- Side armour of a four-wheel combat robot, also carrying the outer ends of its axles and lift shaft. Four a year, for left and right.
- Datum: lift axis; x forward, z up.
- Axles at x = -240 and +260, z = 0, with 280 mm tyres. Each axle's support takes two M8 screws on a 62 mm circle, one above the other at the rear axle and level at the front; a 6 mm key must reach its centre screw.
- The 25 mm lift shaft is lowered in from above, fully assembled. A 45 mm hub journal then passes through, and a 72 mm washer thrusts on the outside.
- Lift bearing housing: M6 at (±48, ±13). Countershaft housing: M6 at (-24, -60) and (44, -60).
- A 12 mm locking pin enters at radius 80, at 178, 223 and 358 degrees from forward.
- Floor and lid, 3 mm thick and 154 mm wide here, lie flush at z = -105 and +105.
- A scoop sweeps round outside radius 433.

Rams land here first, so the plate is 4 mm wear steel. Laser cutting makes the outline and every hole in one pass, and one drawing serves both sides.

The plate is 803 mm long and 210 mm high. Its nose reaches 18 mm past the front tyre and its tail 5 mm past the rear one. Sloped corners bring the nose to within 419 mm of the lift axis, 14 mm inside the scoop's sweep.

A 26 mm slot, open at the top, lets the 25 mm shaft drop in. It ends in a 47 mm hole that gives the hub journal 1 mm all round, so the bearing carries it and not the plate. Each axle has an 8 mm key hole and four 9 mm holes, of which its support uses the upright or the level pair. The locking holes are 12.5 mm, which allows for the scatter of a welded hull. Recesses 3 mm deep take floor and lid.

CAD program (CadQuery, mm):

```python
"""Outer wall, drawn with x forward and y up. The origin lies on the ground, 140 below the lift axis."""

import math
import cadquery as cq

AXIS_Z = 140  # axles and lift shaft
REAR_X, FRONT_X = -240, 260
CLEAR = {3: 3.4, 4: 4.5, 5: 5.5, 6: 6.6, 8: 9, 10: 11, 12: 13}  # clearance holes
TAB_PLAY = 0.3  # in laser-cut slots
WALL_T = 4
WALL_H = 210
FLOOR_T = 3
NOSE_X, NOSE_H, BROW_X = 418, 44, 306  # front tip, its height, front top corner
TAIL_X, TAIL_H, CROWN_X = -385, 56, -298  # rear tip, its height, rear top corner
HEEL_X = -265  # rear bottom corner of the outer wall
OUTER_RECESS = 154
SHAFT_SLOT = 26
KEY_HOLE = 8  # a hexagon key reaches the axle's end screw
DROOP = 2  # the arms lie this far below level with the scoop on the floor
FLANGE_CIRCLE = 160
LOCK_HOLE = 12.2
LOCK_LIFTS = (0, 45, 180)
JOURNAL = 45
OUTER_BLOCK_BOLTS = (96, 26)
COUNTER_X, COUNTER_Z = (REAR_X + FRONT_X) / 2, 80
HOUSING_BOLTS = 68
SUPPORT_CIRCLE = 62


def polar(r, angle, about=(0, 0)):
    return (about[0] + r * math.cos(math.radians(angle)), about[1] + r * math.sin(math.radians(angle)))


def grid(w, h):
    return [(i * w / 2, j * h / 2) for i in (-1, 1) for j in (-1, 1)]


def ring(d, count, about=(0, 0)):
    return [polar(d / 2, 360 * k / count, about) for k in range(count)]


HOUSING_SCREWS = [(COUNTER_X + way * HOUSING_BOLTS / 2, COUNTER_Z) for way in (-1, 1)]
OUTER_BLOCK_SCREWS = [(x, AXIS_Z + z) for x, z in grid(*OUTER_BLOCK_BOLTS)]
LOCK_PLACES = [polar(FLANGE_CIRCLE / 2, 180 - DROOP + lift, (0, AXIS_Z)) for lift in LOCK_LIFTS]
AXLES = [(x, AXIS_Z) for x in (REAR_X, FRONT_X)]
SUPPORT_SCREWS = [place for axle in AXLES for place in ring(SUPPORT_CIRCLE, 4, axle)]

top, bottom = AXIS_Z + WALL_H / 2, AXIS_Z - WALL_H / 2

wall = (
    cq.Workplane("XY")
    .polyline([
        (NOSE_X, AXIS_Z + NOSE_H / 2), (BROW_X, top), (CROWN_X, top), (TAIL_X, AXIS_Z + TAIL_H / 2),
        (TAIL_X, AXIS_Z - TAIL_H / 2), (HEEL_X, bottom), (BROW_X, bottom), (NOSE_X, AXIS_Z - NOSE_H / 2),
    ])
    .close()
    .extrude(WALL_T)
    # floor recesses and shaft slot
    .pushPoints([(0, top), (0, bottom)])
    .rect(OUTER_RECESS + TAB_PLAY, 2 * FLOOR_T)
    .cutBlind(WALL_T)
    .pushPoints([(0, top)])
    .slot2D(WALL_H + SHAFT_SLOT, SHAFT_SLOT, 90)
    .cutBlind(WALL_T)
    .pushPoints([(0, AXIS_Z)])
    .circle((JOURNAL + 2) / 2)
    .cutBlind(WALL_T)
    # axles and their supports
    .pushPoints(AXLES)
    .circle(KEY_HOLE / 2)
    .cutBlind(WALL_T)
    .pushPoints(SUPPORT_SCREWS)
    .circle(CLEAR[8] / 2)
    .cutBlind(WALL_T)
    # bearing block, housing and lock
    .pushPoints(OUTER_BLOCK_SCREWS + HOUSING_SCREWS)
    .circle(CLEAR[6] / 2)
    .cutBlind(WALL_T)
    .pushPoints(LOCK_PLACES)
    .circle((LOCK_HOLE + TAB_PLAY) / 2)
    .cutBlind(WALL_T)
)

result = wall
```
